Please design the plate that closes the left flank of our pallet wrapper's chassis, ahead of the drive wheel. Measure x rearward from the drive axle and z up from the floor.

It stands under the deck, whose underside is at z 258. Two fork channels end on its inner face, with clear openings 150 wide and 45 high right under the deck, middles at x -510 and -183, lower inside corners of radius 6, walls 6 thick. A beam (x -460 to -380) and a bulkhead (x -240) also butt against it, both below z 207. The drive tyre is 250 across, centred at x 0, z 125; stay 8 clear. The bumper's end needs the space ahead of x -552 up to z 136. Its bracket lies behind the plate with M5 threads at (-529, 33), (-491, 33) and (-566, 190).

Keep shoes out: no more than 20 mm to the floor. Expect knocks from pallet trucks and fork tips. 300 a year.

The plate has to follow a lot of neighbours in one plane, so I cut it flat by laser from 6 mm S235 and weld it to deck, channels, beam and bulkhead. Six millimetres matches the channel walls and suits a plate that forks will hit.

The lower edge is 15 above the floor. The rear edge at x -135 leaves 10 to the tyre. Only a 6 mm rim round the rear fork entry goes further back, to x -102, and its 12 mm corner keeps nearly 11 to the round of the tyre.

At the front, the edge steps back to x -550 below z 138, which frees the bumper's end by 2 behind and 2 above the space asked for. Above the step the plate runs on to x -590 to frame the front entry.

The entries have 6 mm lower corners, flush with the channels inside. A small round notch in the middle of each lower edge centres the channel for welding. Three 5.5 mm holes take the bracket's screws.

CAD program (build123d, mm):

```python
"""Left skirt, drawn flat: x runs rearward from the drive axle, y is the height above the floor, and z runs outward from the inner face."""

import math
from build123d import *

CLEAR = {3: 3.4, 4: 4.5, 5: 5.5, 6: 6.6, 8: 9, 10: 11, 12: 13.5}
DECK_Z = 258
SKIRT_T, SKIRT_Z = 6, 15
SKIRT_FRONT, SKIRT_REAR, SKIRT_NOTCH = -590, -135, (-550, 138)
FORK_X, FORK_W, FORK_H = (-510, -183), 150, 45  # middles and clear size of the entries, for forks up to 40 thick; the plate stays 10 off the drive tyre
FORK_Z, FORK_NOTCH = DECK_Z - FORK_H - SKIRT_T, 6
LOOM_HOLE = 20
LEFT_SCREWS = [(-529, 33), (-491, 33), (-566, 190)]


def profile(points, plane=Plane.XY):
    """A face through corners (x, y); a third number rounds the corner or, if negative, chamfers it."""
    if sum(a[0] * b[1] - a[1] * b[0] for a, b in zip(points, [*points[1:], points[0]])) < 0:
        points = points[::-1]
    corners, spots = [], [Vector(*p[:2]) for p in points]
    for k, spot in enumerate(spots):
        size = points[k][2] if len(points[k]) > 2 else 0
        back, ahead = (spots[k - 1] - spot).normalized(), (spots[(k + 1) % len(spots)] - spot).normalized()
        half = math.radians(back.get_angle(ahead)) / 2
        leg = size / math.tan(half) if size > 0 else -size
        corners.append((spot + back * leg, spot + (back + ahead).normalized() * (size / math.sin(half) - size) if size > 0 else None, spot + ahead * leg))
    edges = []
    for (start, middle, end), following in zip(corners, [*corners[1:], corners[0]]):
        if (end - start).length > 1e-6:
            edges.append(Edge.make_line(start, end) if middle is None else Edge.make_three_point_arc(start, middle, end))
        if (following[0] - end).length > 1e-6:
            edges.append(Edge.make_line(end, following[0]))
    return plane * Face(Wire(edges))


def drill(place, d, depth, spots=((0, 0),)):
    """Holes that go down from the plane of place."""
    with Locations(place), Locations(*spots):
        Cylinder(d / 2, depth, align=(Align.CENTER, Align.CENTER, Align.MAX), mode=Mode.SUBTRACT)


front = [(SKIRT_NOTCH[0], SKIRT_Z, 3), (*SKIRT_NOTCH, 2), (SKIRT_FRONT, SKIRT_NOTCH[1], 2)]
thread = CLEAR[5]
screws = LEFT_SCREWS
looms = ()

end = FORK_X[1] + FORK_W / 2 + SKIRT_T
entries = [corner for x in FORK_X for corner in ((x - FORK_W / 2, DECK_Z), (x - FORK_W / 2, DECK_Z - FORK_H, SKIRT_T), (x + FORK_W / 2, DECK_Z - FORK_H, SKIRT_T), (x + FORK_W / 2, DECK_Z))]
with BuildPart() as plate:
    extrude(profile([*front, (SKIRT_FRONT, DECK_Z), *entries, (end, DECK_Z), (end, FORK_Z, 2 * SKIRT_T), (SKIRT_REAR, FORK_Z, 3), (SKIRT_REAR, SKIRT_Z, 3)]), SKIRT_T)
    drill(Pos(0, 0, SKIRT_T), thread, SKIRT_T, screws)
    drill(Pos(0, 0, SKIRT_T), FORK_NOTCH, SKIRT_T, [(x, DECK_Z - FORK_H) for x in FORK_X])  # notches that centre the channels for welding
    if looms:
        drill(Pos(0, 0, SKIRT_T), LOOM_HOLE, SKIRT_T, looms)

result = plate.part
```
